Midway along each 22 mm skid tube of a drone's landing frame there has to be a soft foot, which can only be fitted after the frame has been welded and anodised. By then two 20 mm uprights stand on the tube, 140 mm either side of the foot's middle, so nothing can slide on from an end. The foot shares landings of up to 427 N per skid, meets sun, mud and pesticide mist, and must hold the tube at 4 mm off the ground, level with the end feet; 400 such feet are needed a year.

Since the foot cannot slide on, each piece is half a tube, and two of them close round the skid. They are cut from an extruded EPDM profile, which stands weather and water-based sprays and needs no mould of ours.

The inside radius is 11 mm, to lie on the 22 mm skid with its whole surface glued. The 4 mm wall gives the ground clearance asked for.

With one half put on from above and one from below, the seams lie level at the sides. The lower half then takes the landing purely in compression, and the ground does not peel the joint open. Both halves are the same piece.

At 80 mm long, the foot carries even a whole skid's 427 N. On hard ground its round underside flattens to a strip about 10 mm wide, which makes 427 / (80 × 10) = 0.53 MPa on average. In EPDM of 60 Shore A, with a modulus near 4 MPa, that squeezes the 4 mm wall by about 0.8 mm at its lowest line, which the rubber stands. The foot leaves 90 mm of bare tube to each upright's face, which is room for fingers while the glue sets.

The model, in CadQuery:

```python
"""Half sleeve. The middle foot lies between two legs, so it is glued on in halves after welding."""

import cadquery as cq

SKID_Z = 15
SKID_D = 22
SLEEVE_L = 80

result = (
    cq.Workplane("YZ")
    .moveTo(-SKID_Z, 0)
    .threePointArc((0, SKID_Z), (SKID_Z, 0))
    .lineTo(SKID_D / 2, 0)
    .threePointArc((0, SKID_D / 2), (-SKID_D / 2, 0))
    .close()
    .extrude(SLEEVE_L / 2, both=True)
    .clean()
)
```
